- Leads welding wire of 3 to 5 mm from the feed rolls down to the contact tube, and carries that tube.
- Heights from the contact tube's top face, upward.
- Below: the contact tube has an M16 thread, 19 mm deep.
- Above: a holder with an M16 through thread, from 96 to 120.
- An insulating bush of 21.92 mm bore is pressed on from 23 to 49.
- The welding current enters below this piece.
- Load: a knock of 50 N sideways at the torch's end, 187 mm below the datum.
- Everything here is live; spatter and flux dust.
- One per tractor, 300 a year.

A knock at the torch's end bends this tube most at its upper thread. 50 N × 283 mm is 14.2 N m, and in the 13 mm thread relief with its 6 mm bore that gives 69 MPa. Plain steel is enough, and because the current enters below, copper would be wasted. Free-cutting bar suits a piece that is all turning and deep drilling.

I start from 22 mm bright bar and leave the outside as drawn, which is the fit that the pressed bush wants. The body is 96 mm long between shoulders, with an M16 spigot at each end, 16 mm long below and 24 above. The shoulders set the height and square the torch up.

The 6 mm bore passes 5 mm wire. At 136 mm it is long, so it is drilled from both ends, and its top is countersunk to catch the wire.

CAD program (FreeCAD, mm):

```python
"""Guide tube."""

import FreeCAD as App
import Part
from FreeCAD import Vector

HOLDER_Z = -72
HOLDER_H = 24
TORCH_D = 22
CONTACT_TOP = -168


def profile(*corners):
    """The half section of a turned piece through (radius, z) or (radius, z, chamfer)."""
    points = []
    for before, here, after in zip(corners[-1:] + corners[:-1], corners, corners[1:] + corners[:1]):
        at = Vector(here[0], 0, here[1])
        if len(here) == 3:
            for other in (before, after):
                direction = Vector(other[0], 0, other[1]) - at
                direction.normalize()
                points.append(at + direction * here[2])
        else:
            points.append(at)
    return Part.Face(Part.makePolygon(points + points[:1]))


r, top = TORCH_D / 2, HOLDER_Z - CONTACT_TOP
section = profile((3, -16), (8, -16, 1.3), (8, -4), (6.5, -4), (6.5, 0), (r, 0, 0.5), (r, top, 0.5), (6.5, top), (6.5, top + 4), (8, top + 4), (8, top + HOLDER_H, 1.3), (3, top + HOLDER_H, 1.5))

result = section.revolve(Vector(0, 0, 0), Vector(0, 0, 1), 360)
Part.show(result)
```
